Inside a sealed camera head, one part holds the pan bearings and carries the pan drive, 150 a year. Take heights from the head floor's inner face, x and y from the pan axis. The floor is 4 mm thick, with a 66.2 mm hole and M5 screws from below at x = ±36, y = −30 and 20. Flange sealant closes the joint between part and floor. Two bearings, 55 mm outside and 10 wide, sit at 2.9 and 18, over a 55 × 7 seal. The worm bracket stands at height 13 on M4 screws at (38, 45.1), (−30, 29.6) and (−30, 60.6), with 3 mm dowels at (17, 35.1) and (−34, 55.1), whose holes are reamed through bracket and part together once the worm's backlash is set. Encoder posts use M3 at (44, ±8), also at 13. The worm wheel's teeth start at height 32. The head's inside ends at y = ±68, and a motor comes to x = −43 where y is below −23. On the other side a rib of the head's shell comes to x = 49, up to height 8. The drive peaks at 10 N m.

Worm and wheel mesh well only if the bearings and the bracket's seat keep their places, so both belong to one piece. It is milled from 6061-T6 plate in two set-ups and anodised.

A base 90 × 106 mm and 13 mm thick forms the seat for bracket and encoder posts, with enough depth for their threads. It lies off centre: 1.5 mm clear of the motor on one side, and on the other reaching out past the encoder posts, to 0.5 mm from the shell's rib.

A 66 mm spigot centres the part in the floor. One straight 55 mm bore, cut from below, takes seal and both bearings, so they share an axis. A 3 mm lip at the top stops the upper bearing, and a circlip groove lies under the lower one. The barrel's wall is 3.5 mm and ends at height 31, just 1 mm under the worm wheel's teeth.

The model, in CadQuery:

```python
"""Pan housing. Holds the pan bearings and carries the pan worm and the read head.

z = 0 lies on the head's tilt axis, 96 above the floor's inner face.
"""

from math import asin, cos
import cadquery as cq

SIDES = (1, -1)
PITCH = {2: 0.4, 3: 0.5, 4: 0.7, 5: 0.8, 6: 1.0}
SMALL_PIN = 3
PIN_SEAT = 5
TIGHT = 0.01
LEAD_IN = 0.5
HEAD_WALL = 4
HEAD_FLOOR = -100
PAN_BORE = 55
PAN_BEARINGS = (-93, -78)
PAN_SPIGOT = 66
PAN_DECK = -83
PAN_PRELOAD = 0.1
PAN_OUTER_RINGS = (PAN_BEARINGS[0] - PAN_PRELOAD, PAN_BEARINGS[1])
MODULE = 1
TEETH = 72
WORM_D = 18
WORM_HEIGHT = 24
WHEEL_TEETH = (4, 14)
HELIX = asin(MODULE / WORM_D)
CENTRES = (WORM_D + TEETH * MODULE / cos(HELIX)) / 2
READER_R = 44

FLOOR_HOLES = [(s * 36, y) for s in SIDES for y in (-30, 20)]
PAN_WHEEL_Z = PAN_DECK + WORM_HEIGHT - sum(WHEEL_TEETH) / 2
DRIVE_HOLES = [(38, CENTRES), (-30, CENTRES + 15.5), (-30, CENTRES - 15.5)]
DRIVE_PINS = [(17, CENTRES - 10), (-34, CENTRES + 10)]
READER_HOLES = [(READER_R, s * 8) for s in SIDES]


def tap(work, places, m, depth):
    """Blind threads, with the core hole three pitches deeper."""
    work = work.pushPoints(places).hole(m, depth)
    return work.pushPoints(places).hole(m - PITCH[m], depth + 3 * PITCH[m])


def pin_seats(work, places, d, depth):
    """Blind reamed holes, drilled 1 deeper."""
    work = work.pushPoints(places).hole(d, depth)
    return work.pushPoints(places).hole(d - 0.2, depth + 1)


floor, mouth, top = HEAD_FLOOR + HEAD_WALL, HEAD_FLOOR - 3, PAN_WHEEL_Z + 3

plate = (
    cq.Workplane("XY", origin=(-41.5, -40, floor))
    .box(90, 106, PAN_DECK - floor, centered=False)
    .edges("|Z")
    .fillet(5)
)
spigot = cq.Workplane("XY", origin=(0, 0, mouth)).circle(PAN_SPIGOT / 2).extrude(floor - mouth)
boss = cq.Workplane("XY", origin=(0, 0, floor)).circle((PAN_BORE + 7) / 2).extrude(top - floor)

# The bearing seat with its lead-in, the ring groove and the shoulder
seat = (PAN_BORE - TIGHT) / 2
groove = (PAN_BORE + 3) / 2
groove_top = PAN_OUTER_RINGS[0] - 0.1
bore = (
    cq.Workplane("XZ")
    .polyline([
        (0, mouth),
        (seat + LEAD_IN, mouth),
        (seat, mouth + LEAD_IN),
        (seat, groove_top - 2.15),
        (groove, groove_top - 2.15),  # DIN 472
        (groove, groove_top),
        (seat, groove_top),
        (seat, PAN_WHEEL_Z),
        ((PAN_BORE - 5) / 2, PAN_WHEEL_Z),
        ((PAN_BORE - 5) / 2, top),
        (0, top),
    ])
    .close()
    .revolve(360, (0, 0, 0), (0, 1, 0))
)

housing = plate.union(spigot).union(boss).cut(bore)

# Holes from the deck
housing = (
    housing.copyWorkplane(cq.Workplane("XY", origin=(0, 0, PAN_DECK)))
    .pushPoints(FLOOR_HOLES)
    .hole(5)
    .pushPoints(DRIVE_HOLES)
    .hole(4)
)
housing = pin_seats(housing, DRIVE_PINS, SMALL_PIN, PIN_SEAT)
housing = tap(housing, READER_HOLES, 3, 6)

result = housing
```
